Between the drone's legs we need a level deck, with the battery on top and the customer's load bolted below. Datum: its centre, x along the drone, in mm.

Four leg clamps reach under it with tabs that end at y ±153. Each has M4 threads at x ±65, y ±159 and ±170. The clamps' necks leave room out to y ±190. The load hangs on M6 bolts at x ±65, y ±135; in a 5 g landing, load, battery and deck together put 440 N on each corner.

The battery is 180 along x, 126 across and 103 high, and weighs 5.2 kg. Two straps run over it lengthwise and two across, all 20 wide and 1.5 thick, and they must pass under the deck. Crews change it without tools. 100 a year.

The load bolts sit only 18 mm from the ends of the clamp tabs. Even if a corner's whole 440 N hung on its bolt, it would bend the sheet with just 7.9 N m there. A flat plate is enough, with no ribs or folds. I take 3 mm 6061 sheet and cut everything by laser in one go.

The plate is 310 × 356 mm. Its long side spans the clamps and stops 12 mm short of their necks. It has eight 4.5 mm holes for the clamps and four of 6.6 mm for the load.

The straps pass through slots of 24 × 4 mm, which take a 20 mm strap easily. The lengthwise pair lies at x ±147, y ±28. The cross pair lies at x ±14, y ±146, so its slots end 5 mm short of the line of the clamp tabs. Straps in both directions hold the pack against sliding either way, and it comes off without tools.

CAD program (FreeCAD, mm):

```python
"""Tray."""

import FreeCAD as App
import Part
from FreeCAD import Vector

CLEARANCE = {3: 3.4, 4: 4.5, 5: 5.5, 6: 6.6}  # ISO 273 medium holes
PLATE_T = 3
LEG_X = 65
TRAY_L = 310
TRAY_W = 356
TRAY_SCREW_Y = (159, 170)
PAYLOAD_Y = 135  # the load hangs under the tray by four M6 bolts, each beside a clamp
STRAP_SLOT = (24, 4)
LONG_STRAP_Y, LONG_SLOT_X, CROSS_STRAP_X, CROSS_SLOT_Y = 28, 147, 14, 146
SIDES = (1, -1)


def plate_holes(points, d, thickness=PLATE_T):
    return [Part.makeCylinder(d / 2, thickness, Vector(x, y, 0)) for x, y in points]


def strap_slots(points, rotation=0):
    length, width = STRAP_SLOT
    r = width / 2
    x = length / 2 - r
    outline = Part.Wire([
        Part.LineSegment(Vector(-x, -r, 0), Vector(x, -r, 0)).toShape(),
        Part.Arc(Vector(x, -r, 0), Vector(x + r, 0, 0), Vector(x, r, 0)).toShape(),
        Part.LineSegment(Vector(x, r, 0), Vector(-x, r, 0)).toShape(),
        Part.Arc(Vector(-x, r, 0), Vector(-x - r, 0, 0), Vector(-x, -r, 0)).toShape(),
    ])
    slot = Part.Face(outline).extrude(Vector(0, 0, PLATE_T))
    slot.rotate(Vector(0, 0, 0), Vector(0, 0, 1), rotation)
    return [slot.translated(Vector(px, py, 0)) for px, py in points]


TRAY_SCREWS = [(x * LEG_X, side * y) for side in SIDES for x in SIDES for y in TRAY_SCREW_Y]
PAYLOAD_BOLTS = [(x * LEG_X, y * PAYLOAD_Y) for x in SIDES for y in SIDES]
TRAY_HOLES = plate_holes(TRAY_SCREWS, CLEARANCE[4]) + plate_holes(PAYLOAD_BOLTS, CLEARANCE[6])
LONG_SLOTS = [(x * LONG_SLOT_X, y * LONG_STRAP_Y) for x in SIDES for y in SIDES]
CROSS_SLOTS = [(x * CROSS_STRAP_X, y * CROSS_SLOT_Y) for x in SIDES for y in SIDES]

tray = Part.makeBox(TRAY_L, TRAY_W, PLATE_T, Vector(-TRAY_L / 2, -TRAY_W / 2, 0))
tray = tray.makeFillet(4, [e for e in tray.Edges if e.BoundBox.ZLength > PLATE_T / 2])
tray = tray.cut(strap_slots(LONG_SLOTS, rotation=90) + strap_slots(CROSS_SLOTS))
tray = tray.cut(TRAY_HOLES)

result = tray
Part.show(result)
```
